Six of these bolt a pair of rimless glasses together, 600,000 a year, and one design must serve two places. Lengths run from under the head.

- Outer place: a metal eye with a 1.7 hole from 0 to 1.8, where the stud is brazed; then a nylon bush, bore 1.6, from 1.8 to 4.4.
- Nose place: the bush from 0 to 2.6; then a metal eye from 3.1 to 4.9 with a hexagonal hole, 1.5 across flats. Here the stud must slide but not turn.
- In both, an M1.4 x 0.3 nut 1.5 high seats at 4.9, and a soft cap with a bore 1.15 wide and 1.5 deep covers the end.
- No thread may touch the lens or its bush.
- Tension: 60 N from the nut and up to 70 N more from the temple.
- The head shows on the front, gold in colour, against skin and sweat.

At this number, cold heading from 316 stainless wire with a rolled thread wastes no metal and gives a smooth dome, 2.8 across and 1.2 high.

The shank is 1.6 to fill the bush. It stays round for 2.7, just past the bush in the nose place. From there to 4.0 it is a hexagon, 1.4 across flats, which slides in the 1.5 eye and stops the stud turning under the nut. In the outer place the same hexagon lies in the bush, and its corners still reach the 1.6 bore.

The thread starts at 4.5, behind the bush in both places and 0.4 ahead of the nut's seat, so the nut can draw the stack tight. The stud ends at 7.6, which leaves 1.2 beyond the nut for the cap to grip.

An M1.4 thread has about 0.98 mm² of section, so 130 N gives 133 MPa.

The model, in CadQuery:

```python
"""Stud."""

import math

import cadquery as cq

THREAD = 1.4
DOME_D, DOME_H, DOME_RIM = 2.8, 1.2, 0.3
STUD_L, SHANK_D, SHANK_L, STUD_CONE = 7.6, 1.6, 4, 0.2  # the shank fills the bush
HEX_AF, HEX_L = 1.4, 1.3  # the shank's end is a hexagon

# the dome's radius, and half the angle from its top to its rim
dome_rise = DOME_H - DOME_RIM
dome_r = ((DOME_D / 2) ** 2 + dome_rise**2) / (2 * dome_rise)
dome_a = math.asin(DOME_D / 2 / dome_r) / 2

stud = (
    cq.Workplane("XZ")
    .polyline([
        (0, DOME_H), (0, -STUD_L), (THREAD / 2 - 0.2, -STUD_L), (THREAD / 2, 0.2 - STUD_L), (THREAD / 2, -SHANK_L - STUD_CONE),
        (SHANK_D / 2, -SHANK_L), (SHANK_D / 2, 0), (DOME_D / 2, 0), (DOME_D / 2, DOME_RIM),
    ])
    .threePointArc((dome_r * math.sin(dome_a), DOME_H - dome_r * (1 - math.cos(dome_a))), (0, DOME_H))
    .close()
    .revolve(360, (0, 0, 0), (0, 1, 0))
)
hex_cut = (
    cq.Workplane("XY", origin=(0, 0, HEX_L - SHANK_L))
    .circle(SHANK_D)
    .polygon(6, HEX_AF / math.cos(math.pi / 6))
    .extrude(-HEX_L - STUD_CONE)
)

result = stud.cut(hex_cut)
```
